Under the steel floor of a robot's turning frame, something must strike the end stop on the base. The floor's underside is the datum. The part hangs from a tongue of 46 mm radius, centred 150 mm from the frame's axis. The stop is a pin in a 38 mm sleeve, pivoted 84 mm below the datum at a radius of 178 mm. It tips 30° to either side before a wall holds it, and its upright top is 4 mm below the datum. The frame must turn 180° each way before the stop takes load, and then the drive pushes with up to 3,300 Nm. The base's top face lies 39 mm below the datum. Yearly need: 1,200.

At 180° the part stands exactly over the pivot, between the two positions of the tipped pin, so its width decides whether the full turn is reached. At 25 mm below the floor, the near side of the tipped sleeve is 59 × tan 30° − 19 / cos 30° = 12.1 mm from the middle. A tip 22 mm wide leaves about 1 mm each side.

The flanks slope at 30°, so they lie flat on the sleeve and do not cut it. The slope also turns part of the blow upward, which presses the lug against the floor and spares the weld.

That shape is a piece of 25 mm square S355 bar with two mitre cuts. Nothing needs milling. The root is 51 mm long and fits on the tongue with the bar's middle 174.5 mm from the frame's axis; straight over the pivot, at 178 mm, its outer corners would overhang. The sleeve still meets the flank at 178 mm, so the push is 3,300 / 0.178 = 18.5 kN, about 15 mm below the root, which bends it at some 26 MPa. S355 welds readily to the steel floor, and both are painted together.

The model, in CadQuery:

```python
"""Stop dog. A lug welded under the floor; its flanks lie flat on the tipped stop pin."""

import math
import cadquery as cq

STOP_SWING = 30  # the pin tips this far each way, so that axis 1 has its full turn; then the dog squeezes it against the wall of its pocket
DOG_BAR = 25
DOG_TIP = 22

root = DOG_TIP / 2 + DOG_BAR * math.tan(math.radians(STOP_SWING))
dog = (
    cq.Workplane("YZ", origin=(-DOG_BAR / 2, 0, 0))
    .polyline([(-DOG_TIP / 2, -DOG_BAR), (DOG_TIP / 2, -DOG_BAR), (root, 0), (-root, 0)])
    .close()
    .extrude(DOG_BAR)
)

result = dog
```
